A telescopic mast lifts a small sensor head on a robot. Wanted: its fixed outer tube.

Measured up from the shoulder of the mast's foot:
- The shoulder is 90 mm across, with a 0.4 mm chamfer on its edge. Above it the foot has a spigot 87.7 mm across and 50 long, with three 6.1 mm holes right through its wall at 25 mm height, at 60°, 180° and 300°.
- A plastic guide sleeve, 87.7 mm across, hangs 92 mm down into the top. Its 100 mm collar rests on the tube's end, at 377 mm. The sleeve has two ring grooves 6.2 mm wide and 83 mm across at the floor, 40 and 84 mm below the collar, and mustn't be squeezed. Its O-ring, 2 mm thick in a groove 85 mm across, seals in the tube 10 to 13 mm below the collar.
- The inner tube, 80 mm across, slides through the whole length.
- The tube is glued to the foot. All its screws are self-sealing M6 × 8 button heads.

A jolt of 1 g puts 60 N sideways on the raised inner tube and head, on average 800 mm above the shoulder. The mast stands in rain and spray. 100 tubes a year.

I start from extruded 6063 tube, 100 mm outside with a 7 mm wall. Its 86 mm bore already clears the inner tube by 3 mm all round, so only the ends need the lathe. They are bored to 88 mm, 52 mm deep for the foot and 94 mm for the guide, which gives both a close fit and 2 mm of spare depth. At the top it also squeezes the O-ring by a quarter.

The lower end has a finer chamfer in its bore than the top. The shoulder's flat ends at 89.2 mm across, and with the top's 0.6 mm chamfer the tube's end face would only begin there, which leaves no flat to stand on. A chamfer of 0.2 mm starts the face at 88.4 mm and gives it a seat 0.4 mm wide.

Bending hardly matters: 60 N × 800 mm on the bored section is about 1.2 MPa. The threads set the wall. At the bored ends 6 mm is left, enough for six turns of M6.

Three M6 holes at 25 mm height match the foot's holes. Near the top, three more stand at each of the guide's grooves, 120° apart. Screws there act as pins, so they hold the sleeve without pressing on it: 1.85 mm of each stands in the groove, 0.5 mm short of its floor. The tube is powder-coated.

The model, in OpenSCAD:

```openscad
// Lower tube.

$fn = 192;

eps = 0.1;

PIN_ANGLES = [60, 180, 300];
LOWER_TUBE = [100, 7, 377];  // outer diameter, wall, length
LOWER_PIN = 25;
GUIDE_PINS = [-84, -40];  // from the top end
GUIDE_ANGLES = [0, 120, 240];
HOLE_D = 6;
HOLE_DEPTH = 6.2;

edge = 0.6;
land_edge = 0.35;

r_out = LOWER_TUBE[0] / 2;
r_land = r_out - LOWER_TUBE[1];
r_seat = 88 / 2;
high = LOWER_TUBE[2];
land_low = 52;
land_high = high - 94;
foot = 0.2;  // the fine chamfer at the foot leaves the end face a seat on the shoulder

// The half section of the tube.
module section() {
    polygon([
        // outside
        [r_out - edge, 0],
        [r_out, edge],
        [r_out, high - edge],
        [r_out - edge, high],
        // inside, from the top down
        [r_seat + edge, high],
        [r_seat, high - edge],
        [r_seat, land_high],
        [r_land + land_edge, land_high],
        [r_land, land_high - land_edge],
        [r_land, land_low + land_edge],
        [r_land + land_edge, land_low],
        [r_seat, land_low],
        [r_seat, foot],
        [r_seat + foot, 0]
    ]);
}

// Holes drilled inward from the outside of the tube.
module radial(r, z, angles, d, depth) {
    for (a = angles)
        rotate([0, 0, a])
            translate([r - depth, 0, z])
                rotate([0, 90, 0])
                    cylinder(d = d, h = depth + eps);
}

difference() {
    rotate_extrude() section();

    radial(r_out, LOWER_PIN, PIN_ANGLES, HOLE_D, HOLE_DEPTH);
    for (z = GUIDE_PINS)
        radial(r_out, high + z, GUIDE_ANGLES, HOLE_D, HOLE_DEPTH);
}
```
